A steel cover slides over the steel tray of a mains-powered desktop box. The two must touch electrically along their sides, or the long gaps between them leak radio noise. This part bridges the gap.

- It sits on the tray's flat side wall, in a strip 15 mm high.
- The cover's inside face lies 1.2 mm from that wall. The cover is painted, but this face must be bare metal wherever the part touches it.
- The cover slides on along the wall, always from the same end, and may come off again for service.
- Several separate contacts are wanted on each part, since neither sheet is truly flat.
- Dry office air, up to about 55 °C inside the box.
- Six per box, 120,000 a year.

Contact has to survive uneven sheets and repeated sliding, so the part is a spring: stainless 301 strip, 0.15 mm thick and 14 mm wide, stamped and bent.

A 4 mm foot is stuck down with conductive adhesive. From it, two 0.8 mm slots divide the strip into three tines that find the cover separately. Each tine climbs gently to a crest and dips again at its tip. The foot faces the end from which the cover comes, so the cover's edge rides up the slope and cannot catch a tip.

The crest stands about 1.6 mm high when free, so the cover presses it down by 0.4 mm. Over a free length of 5.2 mm that gives about 2 N a tine and a bending stress of 3 x 190,000 x 0.15 x 0.43 / (2 x 5.2²) = 680 MPa, which hard 301 strip carries without setting.

The three tines also pry at the foot, with 6 N at 5 mm beyond its edge, or 7 mm from its middle. That pulls at the rear edge of the glue with 6 x 7 / (14 x 4² / 6) - 6 / (14 x 4) = 1.0 MPa for as long as the cover is on. Conductive tape would creep off under this at 55 °C, so the adhesive must be a silver-filled epoxy, cured before the cover goes on. So thin a foot loads the glue unevenly, so a trial on the tray's sheet at 55 °C must still show that it lasts.

The model, in OpenSCAD:

```openscad
// Spring finger. Three bowed tines on a foot, drawn free: the cover presses them down by their bow.

$fn = 96;

// earthing fingers between chassis and cover
FINGER_GAP = 1.2;
FINGER_T = 0.15;
FINGER_W = 14;
FINGER_BOW = 0.4;
BEND_R = 1;  // inside radius of the bends

z = FINGER_T / 2;
rise = FINGER_GAP + FINGER_BOW;
middle_line = [[0, z], [4, z], [9, rise], [11.5, rise - 0.6]];
angles = [
    for (i = [0 : len(middle_line) - 2])
        let (d = middle_line[i + 1] - middle_line[i])
        atan2(d[1], d[0])
];

// Unit vector to the left of a direction.
function normal(angle) = [-sin(angle), cos(angle)];

// The arc round corner i of the middle line, moved sideways by a distance.
function bend(i, distance) =
    let (
        a = angles[i - 1],
        b = angles[i],
        r = sign(b - a) * (BEND_R + FINGER_T / 2),
        centre = middle_line[i] + r / cos((b - a) / 2) * normal((a + b) / 2),
        steps = ceil(abs(b - a) * $fn / 360)
    )
    [for (k = [0 : steps]) centre + (distance - r) * normal(a + (b - a) * k / steps)];

// The middle line, moved sideways by a distance, with round bends.
function side(distance) = concat(
    [middle_line[0] + distance * normal(angles[0])],
    bend(1, distance),
    bend(2, distance),
    [middle_line[3] + distance * normal(angles[2])]
);

module finger() {
    top = side(FINGER_T / 2);
    bottom = side(-FINGER_T / 2);

    rotate([90, 0, 90])
        linear_extrude(height = FINGER_W, center = true)
            polygon(concat(bottom, [for (i = [len(top) - 1 : -1 : 0]) top[i]]));
}

// slots between the tines
module slots() {
    for (x = [-FINGER_W / 6, FINGER_W / 6])
        translate([x, 7.5, 0])
            cube([0.8, 9, 4], center = true);
}

difference() {
    finger();
    slots();
}
```
